In a transfer switch, three jumper cables each have one ring terminal held on a flat contact by a screw from the front. This part goes between the ring and the screw's spring washer, and spreads the clamping force. Sizes are in mm from the screw's axis.

- Below: a soft copper ring, 12 across and 2 thick, on a contact 2.5 thick. Ring and contact carry up to 70 A directly between them.
- Above: a conical spring washer, 11 across and 1.2 thick when flat, under an M5 x 10 screw.
- The screw must pass right through a nut that ends 2 below the contact.
- Walls stand 7 to either side. The ring must not be dragged round as the screw turns.
- Along the terminal, the ring's barrel starts at 10 on one side. On the other, a screw head 2.4 above the contact starts at 7.2.
- Dry air. 60,000 a year.

No current needs to pass through this piece, since the ring lies directly on the contact. Plain steel will do, and it is harder than the copper that the conical washer would otherwise dig into.

**Shape.** It is a rectangle, 12.5 across the terminal and 11 along it. A round washer would turn with the screw and pull the ring along. This one measures about 15.8 over its rounded corners, so it meets the walls, 14 apart, and stops. Its 11 length supports the conical washer fully and stays 1.7 from the neighbouring screw head.

**Thickness, 1.5.** The stack is 1.2 + 1.5 + 2 + 2.5 = 7.2 mm. A 10 mm screw then reaches 2.8 below the contact, which is 0.8 beyond the nut.

**Hole, 5.3.** It gives an M5 screw 0.3 of play.

The part is pierced and blanked from strip, tumbled, and zinc plated against rust.

CAD program (OpenSCAD, mm):

```openscad
// Clamp washer.

$fn = 96;

M5_HOLE = 5.3;
CLAMP = [12.5, 11];
CLAMP_T = 1.5;
CLAMP_R = 1;
eps = 0.01;

module rounded_rectangle(size, r) {
    offset(r) offset(delta = -r) square(size, center = true);
}

difference() {
    linear_extrude(CLAMP_T) rounded_rectangle(CLAMP, CLAMP_R);
    translate([0, 0, -eps]) cylinder(d = M5_HOLE, h = CLAMP_T + 2 * eps);
}
```
